One end of a floor robot's roller brush has to be coupled to its gearbox so that the owner can take the roller out by hand. Datum is the end face of the roller's core, z outward. The ABS core is 22 mm across, with a bore that is 14.8 mm wide for its first 8 mm and then runs on, narrowing slowly, a keyway at 9 degrees that is 2.4 mm wide, runs 3 mm in from the end face and reaches 8.4 mm from the axis, and a gate stub of 2.4 by 1.6 mm, under 0.6 mm high, at 9.8 mm radius and -90 degrees. The gearbox offers a 7.5 mm square socket with 1 mm corner radii, from z 2.2 to 8.6, in a bearing whose boss is 22 mm across and ends at z 2.8. The roller swings in at a tilt of about 5 degrees. It takes 0.05 N m, 0.2 N m in a jam, at 1,300 rpm among hair and dust. Yearly need: 60,000.

Torque is small, so the fit and the hair decide the shape. A 7 mm square, 0.5 mm smaller than the socket, lets the roller tilt in. It is 6.5 mm long and stops 0.5 mm short of the socket's floor; at 0.2 N m its torsion is about 200 / (0.208 × 7³) = 3 MPa. A 26 mm flange, wider than both core and bearing boss, hinders hair on its way to the bearing. It doesn't seal: 1.2 mm stays open between flange and boss, and hair that gets in there has to be picked off when the roller is out. A spigot 8 mm long is glued into the core. It is the core's own material, ABS, so one solvent cement bonds both. A key sets its angle, so that a shallow pocket in the flange always meets the gate stub and the flange lies flat. Spigot and square are hollow, which keeps the moulding's walls near 2 mm and free of sinks.

The part in CadQuery (millimetres):

```python
"""Drive plug."""

import cadquery as cq

DEEP_DRAFT = 0.6
CORE_D = 22
CORE_BORE = 14.8
FLANGE_D = 26
FLANGE_T = 1.6
SPIGOT_L = 8
KEY_ANGLE = 9
CORE_GATE, CORE_GATE_R = (2.4, 1.6), 9.8  # on the core's keyed end
SQUARE = 7.5
SQUARE_L = 6.5
SQUARE_PLAY = 0.5


def plug_body():
    r = CORE_BORE / 2 - 0.02
    return (
        cq.Workplane("XZ")
        .polyline([
            (0, FLANGE_T),
            (FLANGE_D / 2, FLANGE_T),
            (FLANGE_D / 2, 0),
            (r, 0),
            (r - 0.08, -SPIGOT_L + 0.6),
            (r - 0.5, -SPIGOT_L),
            (r - 1.9, -SPIGOT_L),
            (r - 2, -0.4),
            (0, -0.4),
        ])
        .close()
        .revolve(360, (0, 0, 0), (0, 1, 0))
    )


def make_drive_plug():
    side, tip = SQUARE - SQUARE_PLAY, FLANGE_T + SQUARE_L
    key = (
        cq.Workplane("XY")
        .center(CORE_BORE / 2, 0)
        .rect(1.6, 2.2)
        .extrude(-2.8)
        .rotate((0, 0, 0), (0, 0, 1), KEY_ANGLE)
    )
    square = (
        cq.Workplane("XY", origin=(0, 0, FLANGE_T))
        .sketch()
        .rect(side, side)
        .vertices()
        .fillet(1)
        .finalize()
        .extrude(SQUARE_L, taper=DEEP_DRAFT)
        .faces(">Z")
        .edges()
        .chamfer(0.6)
    )
    bore = cq.Workplane("XY", origin=(0, 0, -1)).circle(3.4 / 2).extrude(tip - 2 + 1, taper=3)
    # takes the stub of the core's gate
    gate = (
        cq.Workplane("XY")
        .center(0, -CORE_GATE_R)
        .rect(CORE_GATE[0] + 1.2, CORE_GATE[1] + 1.2)
        .extrude(0.6)
        .edges("|Z")
        .fillet(0.5)
        .intersect(cq.Workplane("XY").circle(CORE_D / 2).extrude(0.6))
    )
    return plug_body().union(key).union(square).cut(bore).cut(gate)


result = make_drive_plug()
```
